Design the outer half of a 44 mm omni wheel, split at its middle plane. A robot has eight, so 240 a year. Datum: wheel centre, z outward from the split.

Six rollers, up to 8.9 mm across and 11 mm long, lie in the split plane with their centres at 17.8 mm radius, 60° apart. Their bosses are 11.4 mm apart over the ends; their pins are 1.5 x 16 mm, or 1.3 x 15 mm on some wheels.

A 13 mm hub reaches z = 2, with four M2 threads on a 9 mm circle; its 4 mm axle carries on outward. The inner half brings six 1.7 mm screws on a 20 mm circle, which reach z = 4. On some wheels a nose cone with a 26 mm hollow stands on this half at z = 5.

Six of the wheels run in a 90 mm bore pipe, the split plane 31.5 mm to the side of the pipe's centre and the axle 8.1 mm off it; the two with cones stand in the pipe's middle and roll across it. Only rollers may touch. One roller takes 12 N.

Half-seats for the pins lie open in the split face, so the rollers drop in and the other half traps them. The seats are 1.6 mm across and 16.4 mm long. At 12 N a roller puts 6 N on each end of its pin, and up to 10.5 N on one end when the wall bears near the end of the roller. On 1.5 x 2.1 mm of seat that is 3.3 MPa, which PA12 carries easily. I print the half in nylon powder, seats upward; 240 a year needs no mould.

The spokes end at 20.9 mm radius, 1.1 mm inside the rolling circle. A full 5 mm thickness at that radius would lie 46.6 mm from the pipe's centre and hit the 45 mm wall. So the rim is bevelled from 1.2 mm thick down to a 16.2 mm radius face, which keeps every corner within 44 mm with the axle at 8.1 mm. When a spoke faces the wall, the wheel rests on the ends of two rollers and sinks 1.2 mm; the corners then reach 44.5 mm, still 0.5 mm clear.

Roller pockets have a 4.9 mm radius, leaving 0.45 mm round the largest roller. A 13.2 mm seat, 2 mm deep, centres the wheel on its hub. The M2 screws pass 2.4 mm holes, and the small screws cut their own thread in 1.3 mm pilots.

The part in FreeCAD (millimetres):

```python
"""Wheel face."""

import FreeCAD as App
import Part
from FreeCAD import Vector

WHEEL_D = 44
LEAD_IN = 0.4
AXLE_D = 4
SMALL_PILOT = 1.3
ROLLERS = 6
ROLLER_D = 8.4
ROLLER_AT = (WHEEL_D - ROLLER_D) / 2
CORE_L = 11.4
PIN_L = 16
PIN_BORE = 1.6
ROLLER_GAP = 0.7
SPOKE_R, SPOKE_T, FACE_R = 20.9, 1.2, 15
SPOKE_KNEE = (19.2, 2.7)  # a bevel, so that only the rollers touch the wall of a 90 mm pipe
OUTER_T, INNER_T = 5, 4
WHEEL_CIRCLE, HUB_CIRCLE = 20, 9
HUB_CLEAR = 2.4  # for M2, ISO 273 medium
HUB_D = 13
HUB_L = 6
ORIGIN, Z = Vector(0, 0, 0), Vector(0, 0, 1)


def turned(profile):
    """The solid of revolution about z of a half section (radius, z)."""
    points = [Vector(r, 0, z) for r, z in profile]
    return Part.Face(Part.makePolygon(points + points[:1])).revolve(ORIGIN, Z, 360)


def polar(shape, count, start_angle=0):
    """Copies of a shape, evenly spaced about z."""
    return [shape.rotated(ORIGIN, Z, start_angle + i * 360 / count) for i in range(count)]


def bore(d, depth, lead=LEAD_IN):
    """A hole from z = 0 up, with a lead-in at its mouth."""
    return turned([(0, 0), (d / 2 + lead, 0), (d / 2, lead), (d / 2, depth), (0, depth)])


def wheel_half(thickness, face_r):
    """Half a wheel body from its middle plane up: six spokes, with half a seat for each roller's pin or spindle."""
    half = turned([(0, 0), (SPOKE_R, 0), (SPOKE_R, SPOKE_T), SPOKE_KNEE, (face_r, thickness), (0, thickness)])
    # the seam of the turned faces goes into a roller's gap, so that each spoke keeps whole faces
    half = half.rotated(ORIGIN, Z, 180 / ROLLERS)
    core_l, pin_l = CORE_L + 0.4, PIN_L + 0.4
    seat = [
        Part.makeCylinder(ROLLER_D / 2 + ROLLER_GAP, core_l, Vector(ROLLER_AT, -core_l / 2, 0), Vector(0, 1, 0)),
        Part.makeCylinder(PIN_BORE / 2, pin_l, Vector(ROLLER_AT, -pin_l / 2, 0), Vector(0, 1, 0)),
        Part.makeBox(ROLLER_D, core_l, 2 * thickness, Vector(FACE_R, -core_l / 2, -thickness)),
    ]
    for tool in seat:
        half = half.cut(polar(tool, ROLLERS, 180 / ROLLERS))
    return half.removeSplitter()


face = wheel_half(OUTER_T, FACE_R + 1.2)
face = face.cut(bore(HUB_D + 0.2, HUB_L - INNER_T))
face = face.cut(bore(AXLE_D + 0.2, OUTER_T))
face = face.cut(polar(Part.makeCylinder(SMALL_PILOT / 2, OUTER_T, Vector(WHEEL_CIRCLE / 2, 0, 0)), ROLLERS))
face = face.cut(polar(Part.makeCylinder(HUB_CLEAR / 2, OUTER_T, Vector(HUB_CIRCLE / 2, 0, 0)), 4))

result = face.removeSplitter()
Part.show(result)
```
